- Ties together the outer ends of the pins and bars in a robot's track unit, so that they are held at both ends.
- From the middle pivot, x forward, z up:
  - middle pivot (0, 0): 14 mm spigot
  - stop pin (−46, 0): 12 mm spigot
  - front pivot (227, 4): 18 mm spigot, with M5 threads 15 mm above and below
  - two 20 mm bars for M8 screws: (−135, 47) and (−145, 9)
- Spigots stand 3.5 mm proud or a little more.
- Worst loads: 4.0 kN at the middle pivot and 2.9 kN at the stop pin, in the plate's plane.
- Spoked wheels turn 6 mm beyond the pins' shoulders.
- Keep clear of a 98 mm hub flange at (−222.5, 49) and 40 mm wheel housings at (−33, 151) and (358, −61). The last one moves with its suspension.
- Stones, mud; 100 a year.

All loads lie in the plate's plane, so a flat sheet is enough. The wheels allow less than 6 mm, and I take 4 mm, which leaves 2 mm of air.

Spigots carry the loads in close holes with 0.2 mm of play. Counting 3 mm of engaged length, the middle pivot bears 4,000 / (14 × 3) = 95 MPa and the stop pin 2,900 / (12 × 3) = 81 MPa. 6061-T6 takes that without the holes growing. The two bars need only 9 mm clearance holes, since their screws clamp.

The outline is laser-cut, deburred on both faces and powder coated, with the close fits masked, and also both faces wherever a screw clamps the plate, since powder would creep there and let the screws go slack. Three round notches cut it back: one of 59 mm radius clears the hub flange by 10 mm, and the others open it round the top and front wheel housings. Rows of chevron and branched slots and two round holes go through in the same cut.

CAD program (build123d, mm):

```python
"""Outer plate. x runs forward from the middle pivot, and y up from the ground, which lies 150 below that pivot."""

import math
from build123d import *

CLEAR = {3: 3.4, 4: 4.5, 5: 5.5, 6: 6.6, 8: 9, 10: 11, 12: 13}
PLAY = 0.2  # of a spigot in its hole, on the diameter


def polar(centre, radius, angle):
    return centre[0] + radius * math.cos(math.radians(angle)), centre[1] + radius * math.sin(math.radians(angle))


def bearing_of(a, b):
    return math.degrees(math.atan2(b[1] - a[1], b[0] - a[0]))


BELT = 13
TREAD = 11
RUNNING_Z = BELT + TREAD
CAGE_D = 160
SWING_LENGTH, SWING_ANGLE = 190, 210  # they place SWING, the hub flange's axis
CAGE = (-387, RUNNING_Z + CAGE_D / 2)
SWING = polar(CAGE, -SWING_LENGTH, SWING_ANGLE)
MIDDLE, FRONT = (0, 150), (227, 154)
SIDE_PLATE = 4
PLATE_OUTLINE = [(-219, 126, 2), (-143, 119), (-33, 113, 2), (-18, 88, 2), (16, 88, 2), (31, 111, 2), (193, 108, 2), (228, 71, 2), (262, 71), (336, 160), (337, 206), (347, 246, 2), (20, 309), (-90, 290), (-200, 242), (-203, 146)]
PLATE_NOTCHES = [((-35, 315), 76), (SWING, 59), ((375, 62), 121)]
CHEVRONS, CHEVRON_Z, CHEVRON_HIGH, CHEVRON_POINT = [(17, 5), (33, 6.5), (51, 8)], 229.5, 31, 5
FISHBONES, FISHBONE_SLOT, FISHBONE_LEAN, FISHBONE_SPREAD = [((231, 220), 16, 17), ((258, 217.5), 14, 14), ((280, 215), 12, 10), ((298, 213.5), 10, 10)], 3, -5, 112  # centre, rib, spine
SIGHT_HOLES = [((-45, 182), 12), ((114, 190), 15)]
UPPER_TIE = (-135, 197)
LOWER_TIE = (-145, 159)
SPIGOT_D = 14
FRONT_SPIGOT_D = 18
FRONT_SCREWS = [(0, 15), (0, -15)]
FRONT_SLOTS = [(15.5, 0), (-15.5, 0)]
STOP_R, STOP_SPIGOT_D = 46, 12


def tangent(a, b):
    """The outward normal's angle, and both ends, of the line that runs anticlockwise from circle a to circle b (x, y, radius)."""
    normal = bearing_of(a, b) - math.degrees(math.acos((a[2] - b[2]) / math.dist(a[:2], b[:2])))
    return normal, polar(a, a[2], normal), polar(b, b[2], normal)


def wrapped(circles):
    """The face inside a band that is laid anticlockwise round circles; a negative radius is a hollow, and 0 a corner."""
    runs = [tangent(a, b) for a, b in zip(circles, circles[1:] + circles[:1])]
    edges = []
    for circle, before, after in zip(circles, runs[-1:] + runs, runs):
        if circle[2]:
            sweep = (after[0] - before[0]) % 360 - 360 * (circle[2] < 0)
            edges.append(Edge.make_three_point_arc(before[2], polar(circle, circle[2], before[0] + sweep / 2), after[1]))
        edges.append(Edge.make_line(after[1], after[2]))
    return Face(Wire(edges))


def turns(corners):
    """At each corner of a closed outline: the heading into it, and how far it turns left."""
    ways = [bearing_of(a, b) for a, b in zip(corners, corners[1:] + corners[:1])]
    return [(a, (b - a + 180) % 360 - 180) for a, b in zip(ways[-1:] + ways, ways)]


def mitred(corner, heading, turn, by):
    return polar(corner, by / math.cos(math.radians(turn / 2)), heading + turn / 2 + 90)


def rounded(corners):
    """The face inside corners (x, y) or (x, y, radius)."""
    if sum(turn for _, turn in turns(corners)) < 0:
        corners = corners[::-1]
    radii = [math.copysign(c[2], t[1]) if len(c) > 2 else 0 for c, t in zip(corners, turns(corners))]
    return wrapped([(*mitred(c, *t, r), r) for c, t, r in zip(corners, turns(corners), radii)])


STOP = polar(MIDDLE, STOP_R, 180)


def side_plate_sketch():
    with BuildSketch() as sketch:
        add(rounded(PLATE_OUTLINE))
        for centre, radius in PLATE_NOTCHES:
            with Locations(centre):
                Circle(radius, mode=Mode.SUBTRACT)
        with Locations(MIDDLE):
            Circle((SPIGOT_D + PLAY) / 2, mode=Mode.SUBTRACT)
        with Locations(STOP):
            Circle((STOP_SPIGOT_D + PLAY) / 2, mode=Mode.SUBTRACT)
        with Locations(UPPER_TIE):
            Circle(CLEAR[8] / 2, mode=Mode.SUBTRACT)
    return sketch.sketch


outline = side_plate_sketch()
with BuildPart() as part:
    with BuildSketch():
        add(outline)
        for x, wide in CHEVRONS:
            back = [(x, CHEVRON_Z + CHEVRON_HIGH / 2), (x + CHEVRON_POINT, CHEVRON_Z), (x, CHEVRON_Z - CHEVRON_HIGH / 2)]
            add(rounded(back + [(u + wide, z) for u, z in back[::-1]]), mode=Mode.SUBTRACT)
        for centre, rib, spine in FISHBONES:
            for angle, length in ((0, spine), (FISHBONE_SPREAD, rib), (-FISHBONE_SPREAD, rib)):
                with Locations(polar(centre, length / 2, FISHBONE_LEAN + angle)):
                    Rectangle(length, FISHBONE_SLOT, rotation=FISHBONE_LEAN + angle, mode=Mode.SUBTRACT)
        for centre, d in [*SIGHT_HOLES, (LOWER_TIE, CLEAR[8]), (FRONT, FRONT_SPIGOT_D + PLAY)]:
            with Locations(centre):
                Circle(d / 2, mode=Mode.SUBTRACT)
        with Locations(FRONT):
            with Locations(*FRONT_SCREWS):
                Circle(CLEAR[5] / 2, mode=Mode.SUBTRACT)
            with Locations(*FRONT_SLOTS):
                SlotOverall(10, 4.5, rotation=90, mode=Mode.SUBTRACT)
    extrude(amount=SIDE_PLATE)

result = part.part
```
